Cover wanted for the underside of a robot's tool, to hide a bracket and leave a smooth end that staff can wipe and grasp.

It meets a round hub, 88 mm across. Take the hub's lower face as z = 0 and measure down. The hub has two M3 threads at x ±21, y 0. The bracket under it is 26 mm wide and reaches from y 12 to 41.5, except for its arm. That arm leaves toward +y between z 21 and 51. The cover goes on last, straight up from below, and comes off the same way with a screwdriver. A neighbouring part is hollowed to 88.6 mm diameter round the arm.

A hand may push on it with 50 N. Clients lie right below, so no sharp edges. 300 a year.

The cover only has to hide, feel smooth and take a hand's 50 N. A sintered PA12 cup, filled and painted, does that at 300 a year without a mould.

It continues the hub's 88 mm outside, with 2.5 mm walls. It is 61 mm deep, which clears the arm at 51, and its lower edge is rounded to 15 mm for the client's sake.

The arm is already in place when the cup goes on, and the bracket's outer corners lie 43.5 mm from the axis, beyond the wall's inside. The slot for it is therefore open at the top: 26.6 mm wide and 51.3 deep, or 0.3 mm clear at the sides and below.

The screws sit deep inside. Two posts, 10.5 mm across, run the full height, and 6.5 mm wells in them lead the driver up to a 4.5 mm floor under the hub. Short M3 screws then do, and the posts brace the cup's bottom.

Left open, the wells would keep the end from being wiped clean: they are two 6.5 mm holes in it, 56.5 deep, toward the client. A soft silicone plug is therefore pushed into each after its screw, and prised out before it. Its domed head, 9 mm across, covers the rim, which is itself broken by 0.5 mm in case a plug is lost. The slot's outer edges would be sharp too, and are rounded to 0.5 mm.

The cup alone doesn't quite hide the bracket: above its arm the slot leaves its outer face bare, 2.5 mm behind the cup's outside. The bracket's designer is asked for a PA12 filler, glued to that face before the bracket is mounted: 26 mm wide, 20.5 high and curved outside to the hub's 88 mm, with its outer edges rounded to 0.3. The slot then slides up past it with 0.3 mm at each side.

The model, in CadQuery, is of the cup alone, without plugs and filler:

```python
"""Cup. Here z points up, and the hub's lower face lies at z = -59."""

import cadquery as cq

HUB_D = 88
HUB_BOTTOM = -59
CUP_BOTTOM, CUP_ROUND, CUP_WALL, CUP_SCREW_X = -120, 15, 2.5, 21
NECK_Z = -95
ARM_W = 26
ARM_H = 30
CLEAR = {2.5: 2.9, 3: 3.4, 4: 4.5, 5: 5.5, 6: 6.6, 8: 9, 12: 13}

r = HUB_D / 2
cup = (
    cq.Workplane("XZ")
    .moveTo(0, CUP_BOTTOM)
    .lineTo(r - CUP_ROUND, CUP_BOTTOM)
    .tangentArcPoint((r, CUP_BOTTOM + CUP_ROUND), relative=False)
    .lineTo(r, HUB_BOTTOM)
    .lineTo(r - CUP_WALL, HUB_BOTTOM)
    .lineTo(r - CUP_WALL, CUP_BOTTOM + CUP_ROUND)
    .tangentArcPoint((r - CUP_ROUND, CUP_BOTTOM + CUP_WALL), relative=False)
    .lineTo(0, CUP_BOTTOM + CUP_WALL)
    .close()
    .revolve(360, (0, 0, 0), (0, 1, 0))
)

posts = [(x, 0) for x in (-CUP_SCREW_X, CUP_SCREW_X)]
cup = cup.union(
    cq.Workplane("XY", origin=(0, 0, CUP_BOTTOM + 1))
    .pushPoints(posts)
    .circle(10.5 / 2)
    .extrude(HUB_BOTTOM - CUP_BOTTOM - 1)
)
cup = (
    cup.faces("<Z")
    .workplane(origin=(0, 0, CUP_BOTTOM))
    .pushPoints(posts)
    .cboreHole(CLEAR[3], 6.5, 56.5, 61)
)
# breaks the wells' rims, under the plugs' 9 mm heads
cup = cup.faces("<Z").edges(cq.selectors.RadiusNthSelector(0)).chamfer(0.5)

half, floor = ARM_W / 2 + 0.3, NECK_Z - ARM_H / 2 - 0.3  # the slot, 0.3 clear of the arm, round its corners too
slot = (
    cq.Workplane("XZ")
    .moveTo(-half, HUB_BOTTOM)
    .lineTo(-half, floor + 0.3)
    .tangentArcPoint((-half + 0.3, floor), relative=False)
    .lineTo(half - 0.3, floor)
    .tangentArcPoint((half, floor + 0.3), relative=False)
    .lineTo(half, HUB_BOTTOM)
    .close()
    .extrude(-(r + 1))
)
cup = cup.cut(slot)
cup = cup.edges().filter(lambda e: e.Center().y > 40.8).fillet(0.5)  # only the slot's outer edges lie so far out

result = cup
```
